A wheel suspension has one coil spring between a swinging arm and a fixed plate above it. This part holds each end of the spring, and a facing pair also ends the upward travel.

- Spring: 38 mm outside, 4 mm wire, closed ends, about 376 N when fitted.
- The arm's top and the plate's underside are 78 mm apart at rest and parallel. The arm is 25 mm wide, and the spring stands over its middle.
- The arm pivots 140 mm from the spring's axis and 14 mm below its own top face. It swings 4.8° down, and must stop at 3.45° up.
- Coils must not rub on the part as the arm tilts.
- Fixing point: an M5 thread on the spring's axis, 11 mm deep in the arm and 5 mm through the plate.
- The same part serves above and below; 200 a year.

The part is round throughout, so it is turned from 6061 bar and parted off.

A 40 × 3 mm flange carries the spring's end. Above it a 29 mm pilot, 10 mm long, fills the 30 mm inside of the spring with 0.5 mm clearance all round, and centres the closed end coils. The flange stands out 7.5 mm over each side of the arm. The middle of the wire runs only 2.5 mm outside the pilot, so 376 N bends the flange there with about 7 N/mm², where 6061-T6 yields at 240.

Two facing seats serve as the bump stop, which saves a separate rubber and bracket. Each is 34.5 mm high, so 78 − 69 = 9 mm is left at rest. The far edge of the 20 mm tip lies 150 mm from the pivot, and 150 × sin 3.45° closes that gap. Beyond the pilot the body tapers from 29 to 20 mm, so that the leaning coils stay clear.

An M5 × 16 screw sits down a 10 mm bore, with its head 10 mm above the base. It reaches 6 mm into the arm and is out of the way when the tips meet.

The part in CadQuery (millimetres):

```python
"""Spring seat."""

import cadquery as cq

CLEAR = {3: 3.4, 4: 4.5, 5: 5.5, 6: 6.6, 8: 9.0}
SEAT_D, SEAT_T, SEAT_PILOT_D, SEAT_PILOT_H, SEAT_TIP_D, SEAT_H = 40, 3, 29, 13, 20, 34.5


def turned(profile):
    """Revolves a section about z, from corners (diameter, z)."""
    return cq.Workplane("XZ").polyline([(d / 2, z) for d, z in profile]).close().revolve(360, (0, 0), (0, 1))


SEAT_BORE, SEAT_SCREW_Z = 10, 10
SEAT_PROFILE = [(CLEAR[5], 0), (SEAT_D, 0), (SEAT_D, SEAT_T), (SEAT_PILOT_D, SEAT_T), (SEAT_PILOT_D, SEAT_PILOT_H), (SEAT_TIP_D, SEAT_H),
                (SEAT_BORE, SEAT_H), (SEAT_BORE, SEAT_SCREW_Z), (CLEAR[5], SEAT_SCREW_Z)]


def make_spring_seat():
    """Pilots the spring's end coils. Two seats meet as the bump stop, and taper so that the other coils stay clear of them as the arm swings."""
    return turned(SEAT_PROFILE).edges("%CIRCLE").edges(cq.selectors.RadiusNthSelector(-1)).chamfer(0.3)


result = make_spring_seat()
```
